- Turning base of a toy excavator's upper works. Datum: slew axis at ground; x rearward, y right, z up, in mm.
- Fixed slew gear: hub bore z 32 to 44.8, widening upward from 18.0 to 18.25; bearing rim 35 to 38.9 across, top z 41. Retainer screws on at z 31.2. Four wires pass down the axis.
- Boom foot, 19 wide about y 5; 3 mm pin at x −5.5, z 76. Lift-cylinder pins, 3 mm: x −22.5, z 57.
- Crank shaft, 4 mm, x 8.3, z 66.1, free between y 12.1 and 24.4; 45 N acts at y 1 in the boom's mid-swing, more near its ends; the crank's gear can add 26 N at y 8.4.
- Screwed on: slew gearbox (38.5, −5), (81.1, −37.4), z 56.7; arm gearbox (39, 9.4), (72, 9.4), z 53; board (57.5, 8), (92.5, −17), z 58; cab floor (−43, −38), (0, −21), z 53; cab (−9, −10.7), (9.6, −36), z 54; body (−11, 37), z 56, (17, −38.6), z 72.5, (49, 1), z 76, and (88, −32), z 77.
- Speaker, 28 mm, lies face down on the floor at (−28, −27.6).
- Loose stop ring round the gear's hub, z 39 to 44.7: its lug, 12 to 16.8 from the axis, ends the slew between a lug on the gear, top z 41, and one on the deck.
- Slew pinion's 12.9 journal passes at (20.5, −16).
- Body and cab rims at z 54, 90 wide.
- Sand falls in ahead of x −10.
- 100,000 a year.

Everything that must line up with the slew axis or the boom belongs on one piece, so I mould the deck in ABS as a shallow tray, z 45 to 54, with a 1.6 mm floor.

Below, an 18 mm hollow post turns in the gear's hub and passes the wires. A ring about 1.4 mm wide bears on the gear's rim and takes the tilt.

Above, two cheeks about 2 mm thick hold the boom's pin: one grips it at 2.95 mm, the other clears it at 3.1 mm. Inner lugs give the lift pins a second seat.

The crank overhangs its bearings. With their middles 8.7 mm apart, the nearer one takes up to (45 × 21.2 + 26 × 13.9) / 8.7 = 151 N in mid-swing, so both stand on a closed box that a web ties to the right cheek.

A bulkhead and sills hold sand ahead of x −10, and two floor slots drain it. At x −22.5 a rib 7.4 mm high ties each lift lug to its cheek and stops there: carried on from cheek to cheek, it would keep up to 1.4 cm³ of sand behind it. Between the lugs, y 2 to 8, the way to the slots is open down to the floor. The corner behind each rib can still hold 0.08 cm³ until the toy tips back. Screw bosses rise to each unit's level. One slide cores all the cross holes.

The model, in FreeCAD:

```python
"""Deck."""

import math
import FreeCAD as App
import Part
from FreeCAD import Vector


def polar(at, length, angle):
    return at[0] + length * math.cos(math.radians(angle)), at[1] + length * math.sin(math.radians(angle))


WALL = 1.6
DRAFT = 1.0
FINE_DRAFT = 0.6
INSIDE_R, ROOT_R = WALL / 2, 0.6  # between walls; at thinner walls, ribs and bosses
PILOT_D = 1.85
CLEAR_D = 2.6
HEAD_ROOM = 5.2
BOSS_D, WELL_D, SEAT = 4.7, 7.4, 1.4
PIN_CLOSE = 3.1
PIN_GRIP = 2.95
SPEAKER_D, SPEAKER_AT = 28, (-28, -27.6)
OUTPUT_PINION, SLEW_WHEEL, CRANK_WHEEL = (1, 10, 0.3), (1, 42, -0.3), (1, 28, -0.3)
MOTOR_LEVEL = 10.1
JOURNAL_D = 12.8


def centres(a, b):
    return a[0] * (a[1] + b[1]) / 2


TUB_TOP = 33
RING_TOP = 41
POST_D = 18
POST_END = 31.2
LUG_ANGLE = 10
POST_SCREWS = [(-5.6, 0), (5.6, 0)]
DECK_Z, DECK_FLOOR, DECK_TOP, HALF_W = 45, 46.6, 54, 45
TAIL = [(95, -HALF_W, 12), (101.5, 0, 200), (95, HALF_W, 12)]
CAB_FRONT = -50
CAB_INNER = -13.8
CAB_TOP = 109
LOCKER_FRONT = -33
WELL_SIDE = 24
BULKHEAD_X = -10.5
BULKHEAD_TOP = 68.5
RIB = 1.2
SLIT_Y, SLIT_W = 9, 0.8  # the bulkhead's slit, which pinches the lamp's wires at its foot
BODY_SCREWS, BAY_SCREW = [(88, -32, 77), (-11, 37, 56), (17, -38.6, 72.5)], (49, 1, 76)  # x, y, level of the joint
CAB_SCREWS, CAB_FLOOR_SCREWS = [(-9, -10.7), (9.6, -36)], [(-43, -38), (0, -21)]
CAB_FLOOR_Z = 53
BOARD_AT = (75, -4.5, 58)
BOARD_HOLES = [(-17.5, 12.5), (17.5, -12.5)]
SLEW_OUT = polar((0, 0), centres(OUTPUT_PINION, SLEW_WHEEL), -38)
SLEW_FEET = [(18, 11), (60.6, -21.4)]
ARM_FEET = (39, 72)
ARM_FOOT_Y = 9.4
ARM_FOOT_Z = 53
ARM_Y, FOOT = 5, (-5.5, 76)
ARM_OUT = (26.5, 60.5)
MESH_ANGLE = 163
CRANK_AT = polar(ARM_OUT, centres(OUTPUT_PINION, CRANK_WHEEL), MESH_ANGLE)
CRANK_SHAFT_D = 4
CRANK_BEARINGS = [(12.3, 14.9), (21, 23.6)]
PEDESTAL_R, PEDESTAL_TOP, PEDESTAL_WEB_Y = 4.2, 63, 13.2  # the box that carries the crank's bearings
PEDESTAL_WEB = [(-2, DECK_Z), (-2, 66), (2.5, 66, 2), (4.9, 68), (4.9, DECK_Z)]
LIFT_FOOT, CHEEK, LIFT_LUG = (-22.5, 57), (9.7, 11.7), (3.1, 6.1)  # on the deck


def outline(corners, z=0, by=0):
    """A polygon's wire, moved inwards by a distance; a corner's third number is its radius."""
    spans = []
    for i, (x, y, *radius) in enumerate(corners):
        before, after = corners[i - 1], corners[(i + 1) % len(corners)]
        a = Vector(x - before[0], y - before[1], 0).normalize()
        b = Vector(after[0] - x, after[1] - y, 0).normalize()
        both = a + b
        corner = Vector(x, y, z) + Vector(-both.y, both.x, 0) * (by / (1 + a.dot(b)))
        if radius and radius[0]:
            r = radius[0] - math.copysign(by, a.cross(b).z)
            half = a.getAngle(b) / 2
            reach = r * math.tan(half)
            middle = corner + (b - a).normalize() * (r / math.cos(half) - r)
            spans.append((corner - a * reach, middle, corner + b * reach))
        else:
            spans.append((corner,))
    edges = []
    for i, span in enumerate(spans):
        edges.append(Part.LineSegment(spans[i - 1][-1], span[0]).toShape())
        if len(span) == 3:
            edges.append(Part.Arc(*span).toShape())
    return Part.Wire(edges)


def rect(x0, y0, x1, y1):
    return [(x0, y0), (x1, y0), (x1, y1), (x0, y1)]


def prism(corners, start, end, lean=DRAFT, by=0):
    """An outline extruded from one level to another, narrowing by its draft on the way."""
    first = outline(corners, start, by)
    if not lean:
        return Part.Face(first).extrude(Vector(0, 0, end - start))
    last = outline(corners, end, by + abs(end - start) * math.tan(math.radians(lean)))
    faces = [Part.Face(first), Part.Face(last)]
    for a, b in zip(first.Edges, last.Edges):
        a0, a1 = [a.valueAt(t) for t in a.ParameterRange]
        b0, b1 = [b.valueAt(t) for t in b.ParameterRange]
        if isinstance(a.Curve, Part.Circle):  # a piece of a cone
            turn = math.degrees(a.LastParameter - a.FirstParameter)
            faces.append(Part.LineSegment(a0, b0).toShape().revolve(a.Curve.Center, a.Curve.Axis, turn))
        else:
            faces.append(Part.Face(Part.makePolygon([a0, a1, b1, b0, a0])))
    return Part.makeSolid(Part.makeShell(faces))


def discs(d, places, start, end, lean=DRAFT, seam=0):
    """Round prisms; the seam is the direction of the line where their surface closes."""
    height = abs(end - start)
    low, high = d / 2, d / 2 - height * math.tan(math.radians(lean))
    if end < start:
        low, high = high, low
    solids = []
    for x, y in places:
        at = Vector(x, y, min(start, end))
        solid = Part.makeCone(low, high, height, at) if lean else Part.makeCylinder(d / 2, height, at)
        solids.append(solid.rotated(at, Vector(0, 0, 1), seam) if seam else solid)
    return solids[0] if len(solids) == 1 else Part.makeCompound(solids)


def slot(a, b, width, start, end):
    a, b = Vector(*a, start), Vector(*b, start)
    along = (b - a).normalize() * (width / 2)
    side = Vector(-along.y, along.x, 0)
    edges = [Part.LineSegment(a - side, b - side), Part.Arc(b - side, b + along, b + side),
             Part.LineSegment(b + side, a + side), Part.Arc(a + side, a - along, a - side)]
    return Part.Face(Part.Wire([edge.toShape() for edge in edges])).extrude(Vector(0, 0, end - start))


def fan(r0, r1, middle, angle, at, start, end):
    """A piece of a ring."""
    inner, outer = [[Vector(*polar(at, r, middle + turn * angle / 2), start) for turn in (-1, 0, 1)] for r in (r0, r1)]
    edges = [Part.Arc(*outer), Part.LineSegment(outer[2], inner[2]),
             Part.Arc(inner[2], inner[1], inner[0]), Part.LineSegment(inner[0], outer[0])]
    return Part.Face(Part.Wire([edge.toShape() for edge in edges])).extrude(Vector(0, 0, end - start))


def heading(a, b):
    return math.degrees(math.atan2(b[1] - a[1], b[0] - a[0]))


def plus(*points):
    return tuple(map(sum, zip(*points)))


def sideways(shape):
    """Stands a shape up, so that its y becomes z."""
    return shape.rotated(Vector(0, 0, 0), Vector(1, 0, 0), 90)


def at_level(shape, z):
    found = []
    for edge in shape.Edges:
        first, last = edge.ParameterRange
        if all(abs(edge.valueAt(first + t * (last - first)).z - z) < 0.001 for t in (0, 0.4, 1)):
            found.append(edge)
    return found


def round_room(room, end, radius=INSIDE_R):
    """Room for a pocket whose walls run into its floor with a radius."""
    return room.makeFillet(radius, at_level(room, end))


def sharp_edges(solid):
    """A solid's inside corners."""
    found = []
    faces = [(face, face.Edges) for face in solid.Faces]
    for edge in solid.Edges:
        spot = edge.valueAt(sum(edge.ParameterRange) / 2)
        normals = [face.normalAt(*face.Surface.parameter(spot)) for face, edges in faces if any(edge.isSame(e) for e in edges)]
        if math.degrees(normals[0].getAngle(normals[-1])) > 20 and solid.isInside(spot + (normals[0] - normals[-1]) * 0.02, 1e-6, False):
            found.append(edge)
    return found


def rooted(features, level, radius=INSIDE_R):
    """Walls, ribs or bosses with a radius all round their roots, on a floor at that level."""
    box = features.BoundBox
    floor = prism(rect(box.XMin - 2, box.YMin - 2, box.XMax + 2, box.YMax + 2), level, level + math.copysign(WALL, level - box.Center.z), 0)
    joined = floor.fuse(features).removeSplitter().Solids[0]
    roots = [edge for edge in at_level(joined, level)
             if box.XMin - 1 < edge.CenterOfMass.x < box.XMax + 1 and box.YMin - 1 < edge.CenterOfMass.y < box.YMax + 1]
    return joined.makeFillet(radius, roots).cut(floor)


def tray(corners, rim, back, lean=DRAFT):
    """A shell that is open at its rim."""
    room = prism(corners, rim, back + WALL, lean, WALL)
    return prism(corners, rim, back, lean).cut(round_room(room, back + WALL, WALL / 2))


def screw_bosses(part, places, root, face):
    """Bosses with pilot holes."""
    depth = min(abs(root - face) + 0.5, 10)
    part = part.fuse(discs(BOSS_D, places, face, root, -FINE_DRAFT, seam=113)).removeSplitter()
    return part.cut(discs(PILOT_D, places, face, face + math.copysign(depth, root - face), FINE_DRAFT))


def screw_wells(part, places, outside, face):
    """Sunk seats for screw heads."""
    part = part.fuse(discs(WELL_D, places, face, outside + 1, -FINE_DRAFT)).removeSplitter()
    part = part.cut(discs(HEAD_ROOM, places, face - SEAT, outside - 1, -FINE_DRAFT))
    return part.cut(discs(CLEAR_D, places, face, face - 2, 0))


def deck_walls(profile, *spans):
    """Drafted walls on the deck's floor, each between two y, with one side view."""
    walls = [prism(rect(-35, min(span), 20, max(span)), DECK_FLOOR, 85, FINE_DRAFT) for span in spans]
    return Part.makeCompound(walls).common(sideways(prism(profile, -30, 30, 0)))


def deck_cheeks():
    """The walls that carry boom, lift cylinders and crank."""
    pair = lambda near, far: [(ARM_Y + s * near, ARM_Y + s * far) for s in (-1, 1)]
    lug = lambda at, r: [(at[0] - r - 0.3, DECK_Z), (at[0] - r, at[1] + r, r - 0.2), (at[0] + r, at[1] + r, r - 0.2), (at[0] + r + 0.3, DECK_Z)]
    x, sides = CRANK_AT[0], pair(CHEEK[0] - 0.3, CHEEK[1] + 0.1)
    (near, near_inside), (far_inside, far) = CRANK_BEARINGS
    cheeks = deck_walls([(-27, DECK_Z), (-26.3, 60.8, 3.5), (-18.4, 60.8, 1.5), (-10.4, 81.3, 5), (-0.5, 81.3, 5), (2.5, DECK_Z)], *sides)
    lugs = deck_walls(lug(LIFT_FOOT, 3.6), *pair(LIFT_LUG[0] - 0.1, LIFT_LUG[1] + 0.1))  # second seats of the lift pins
    # The crank is overhung, so its two bearings stand on a closed box, which a web ties to the right cheek
    pedestal = deck_walls(lug(CRANK_AT, PEDESTAL_R), (near - 0.2, far + 0.2))
    pedestal = pedestal.cut(prism(rect(x - PEDESTAL_R - 0.5, near_inside, x + PEDESTAL_R + 0.5, far_inside), PEDESTAL_TOP, FOOT[1], -FINE_DRAFT))
    pedestal = pedestal.cut(prism(rect(x - PEDESTAL_R + WALL, near_inside, x + PEDESTAL_R - WALL, far_inside), PEDESTAL_TOP, DECK_FLOOR, FINE_DRAFT))
    web = deck_walls(PEDESTAL_WEB, (PEDESTAL_WEB_Y, sides[1][1]))
    cheeks = cheeks.fuse([lugs, pedestal, web]).removeSplitter()
    for span in pair(LIFT_LUG[0] + 1, CHEEK[0]):  # ribs that tie the lugs to the cheeks; sand runs out between the lugs
        rib = prism(rect(LIFT_FOOT[0] - RIB / 2, min(span), LIFT_FOOT[0] + RIB / 2, max(span)), DECK_TOP, DECK_FLOOR, -FINE_DRAFT)
        cheeks = cheeks.fuse(rib).removeSplitter()
    cheeks = cheeks.cut(sideways(discs(PIN_GRIP, [FOOT, LIFT_FOOT], -30, 30, 0)))
    cheeks = cheeks.cut(sideways(discs(CRANK_SHAFT_D + 0.1, [CRANK_AT], -30, 30, 0)))
    return cheeks.cut(sideways(discs(PIN_CLOSE, [FOOT], -ARM_Y, 30, 0)))


def sand_walls():
    """A bulkhead behind the lift cylinders and two sills: sand that falls into the boom's well stays ahead of the gears and runs out through the floor."""
    left, front = CAB_INNER + 1.2, LOCKER_FRONT + 1
    sills = [(front - 1, left), (BULKHEAD_X + RIB, left), (BULKHEAD_X + RIB, WELL_SIDE + RIB), (front, WELL_SIDE + RIB),
             (front, WELL_SIDE), (BULKHEAD_X, WELL_SIDE), (BULKHEAD_X, left + RIB), (front - 1, left + RIB)]
    bulkhead = rect(BULKHEAD_X, ARM_Y - CHEEK[0] - 0.5, BULKHEAD_X + RIB, ARM_Y + CHEEK[0] + 0.5)
    walls = prism(sills, DECK_TOP, DECK_FLOOR, -FINE_DRAFT).fuse(prism(bulkhead, BULKHEAD_TOP, DECK_FLOOR, -FINE_DRAFT)).removeSplitter()
    slit = rect(BULKHEAD_X - 1, SLIT_Y - SLIT_W / 2, BULKHEAD_X + 3, SLIT_Y + SLIT_W / 2)
    return walls.cut(prism(slit, DECK_TOP, BULKHEAD_TOP, -2 * DRAFT))  # slit that holds the lamp's lead


def deck_frame():
    """Cheeks and sand walls, with a radius where they meet each other and the floor."""
    walls = deck_cheeks().fuse(sand_walls()).removeSplitter().Solids[0]
    upright = [edge for edge in sharp_edges(walls) if abs(edge.tangentAt(sum(edge.ParameterRange) / 2).z) > 0.99]
    return rooted(walls.makeFillet(INSIDE_R, upright), DECK_FLOOR, ROOT_R)


def slew_discs(wheel_d, pinion_d, start, end):
    """Discs round the slew wheel and its pinion, in one piece."""
    way = heading((0, 0), SLEW_OUT)
    wheel = discs(wheel_d, [(0, 0)], start, end, seam=way)
    pinion = discs(pinion_d, [SLEW_OUT], start, end, seam=way + 180)
    return wheel.fuse(pinion).removeSplitter().Solids[0]


plan = [(CAB_FRONT, -HALF_W, 4), *TAIL, (LOCKER_FRONT, HALF_W, 5), (LOCKER_FRONT, CAB_INNER + 2.8), (CAB_FRONT, CAB_INNER + 2.8, 4)]
posts = [([plus(SLEW_OUT, foot) for foot in SLEW_FEET], DECK_FLOOR + MOTOR_LEVEL), ([(x, ARM_FOOT_Y) for x in ARM_FEET], ARM_FOOT_Z),
         ([plus(BOARD_AT, hole) for hole in BOARD_HOLES], BOARD_AT[2]), (CAB_SCREWS, DECK_TOP), (CAB_FLOOR_SCREWS, CAB_FLOOR_Z)]
deck = tray(plan, DECK_TOP, DECK_Z, lean=3)
deck = deck.fuse(deck_frame().common(prism(plan, DECK_Z, CAB_TOP, 0, WALL / 2))).removeSplitter()
for places, level in posts:
    deck = screw_bosses(deck, places, DECK_FLOOR, level)
for x, y, level in BODY_SCREWS:
    deck = screw_wells(deck, [(x, y)], DECK_Z, level)
deck = deck.fuse(discs(WELL_D, [BAY_SCREW[:2]], DECK_FLOOR, BAY_SCREW[2] - 8, FINE_DRAFT)).removeSplitter()
deck = deck.cut(discs(4.4, [BAY_SCREW[:2]], DECK_Z, BAY_SCREW[2] - 10, FINE_DRAFT))
deck = screw_bosses(deck, [BAY_SCREW[:2]], BAY_SCREW[2] - 8, BAY_SCREW[2])

# Slew post, thrust ring, stop lug and gear guard
deck = deck.fuse(rooted(slew_discs(48, 18, DECK_Z, TUB_TOP + 1.2), DECK_Z, ROOT_R)).removeSplitter()
deck = deck.cut(round_room(slew_discs(45, 15, TUB_TOP + 1.2, DECK_Z), DECK_Z, ROOT_R))
deck = deck.fuse(rooted(discs(38.4, [(0, 0)], DECK_Z, RING_TOP), DECK_Z, ROOT_R)).removeSplitter()
deck = deck.cut(round_room(discs(35.4, [(0, 0)], RING_TOP, DECK_Z), DECK_Z, ROOT_R))
deck = deck.fuse(fan(13.2, 18, 0, LUG_ANGLE, (0, 0), DECK_Z, RING_TOP + 1)).removeSplitter()
deck = deck.fuse(rooted(discs(POST_D, [(0, 0)], DECK_Z, POST_END, FINE_DRAFT), DECK_Z)).removeSplitter()
hollow = discs(POST_D - 3.4, [(0, 0)], POST_END, DECK_FLOOR, FINE_DRAFT)
for place, seam in zip(POST_SCREWS, (180, 0)):
    hollow = hollow.cut(discs(BOSS_D, [place], POST_END, DECK_FLOOR, -FINE_DRAFT, seam))
deck = deck.cut(hollow)
deck = deck.cut(discs(PILOT_D, POST_SCREWS, POST_END, POST_END + 10, FINE_DRAFT))
deck = deck.cut(discs(JOURNAL_D + 0.7, [SLEW_OUT], DECK_FLOOR, DECK_Z - ROOT_R, 0))
for a, b in [((-29.2, -8.5), (-29.2, 1)), ((-29.2, 9), (-29.2, 21.5))]:  # sand drains
    deck = deck.cut(slot(a, b, 2.4, DECK_Z, DECK_FLOOR))
deck = deck.fuse(prism(rect(7.5, 3.4, 24, 3.4 + RIB), DECK_FLOOR + 3.6, DECK_FLOOR, -DRAFT)).removeSplitter()  # keeps the leads from the boom's lever

# Speaker seat and sound holes
for angle in (0, 120, 240):
    seat = fan(SPEAKER_D / 2 + 0.1, SPEAKER_D / 2 + 1.3, angle + 65, 20, SPEAKER_AT, DECK_FLOOR, DECK_FLOOR + 2.5)
    deck = deck.fuse(seat).removeSplitter()
sound_holes = [SPEAKER_AT] + [polar(SPEAKER_AT, r, 60 * k + 7.5 * r) for r in (4, 8) for k in range(6)]
deck = deck.cut(discs(2.2, sound_holes, DECK_Z, DECK_FLOOR, 0))

result = deck.removeSplitter()
Part.show(result)
```
